In a flooded thruster the rotor pulls out of its bearing when it runs backwards. A stop on the shaft's free end must hold it.

- The shaft is 4.9 mm across. It has a flat 2 mm from its centre and 4 mm long, whose middle lies 3.1 mm beyond the bush's face. The shaft ends 7.5 mm beyond that face.
- The stop runs against the flange of an acetal bush, 11 mm across with a 5 mm bore, with 0.1 mm of end play.
- Reverse thrust is 19 N for long spells; allow 40 N.
- It turns at 3,500 rpm in sea water, inside a cone whose screw bosses leave 21 mm across.
- It must come off with a hex key, to change the bush.
- 320 are needed a year.

A plain ring with one set screw does this, and comes off with a key. It is turned from stainless 316, which resists sea water and gives the acetal a smooth, hard face to run on.

The outside is 12 mm, so the ring covers the whole 11 mm flange. At 40 N the pressure is 40 / 75 mm² = 0.5 MPa, far below what crushes acetal. Wear is the harder test. At 3,500 rpm the face rubs at 1.5 m/s on its mean diameter of 8 mm, and the long spells at 19 N make 0.25 MPa x 1.5 m/s = 0.4 MPa m/s. Dry acetal bears only about 0.1 for long, so the bush relies on the water round it: the thruster must not run long in air, and the flange's wear in long reverse is still to be measured.

The 12 mm outside also suits the screw. From the flat, 2 mm off centre, to the rim is 4 mm, so an M3 x 4 set screw ends flush and nothing sticks out as it spins. The screw must have a nylon locking patch: if it shakes loose, nothing else holds the rotor.

The length is 6 mm. With 0.1 mm of play the screw then lands on the middle of the flat, and 1.4 mm of shaft stands beyond. The 5 mm bore slides on by hand. The outer edge away from the bush has a 0.4 mm chamfer; the running face stays square.

The part in build123d (millimetres):

```python
"""Shaft collar, centred on the origin. Its face at z = -3 runs against the bush; +z points to the shaft's free end."""

from build123d import *

BUSH_BORE = 5
COLLAR_D, COLLAR_L, COLLAR_EDGE = 12, 6, 0.4
DOWN = (Align.CENTER, Align.CENTER, Align.MAX)


def place(at, z=(0, 0, 1), x=None):
    return Plane(origin=at, z_dir=z, x_dir=x).location


def bore(d, depth):
    """Flat-bottomed holes, down from the current locations."""
    Cylinder(d / 2, depth, align=DOWN, mode=Mode.SUBTRACT)


with BuildPart() as collar:
    Cylinder(COLLAR_D / 2, COLLAR_L)
    chamfer(collar.edges().sort_by(Axis.Z)[-1], COLLAR_EDGE)
    Hole(BUSH_BORE / 2)
    with Locations(place((COLLAR_D / 2, 0, 0), (1, 0, 0))):
        bore(3, COLLAR_D / 2)

result = collar.part
```
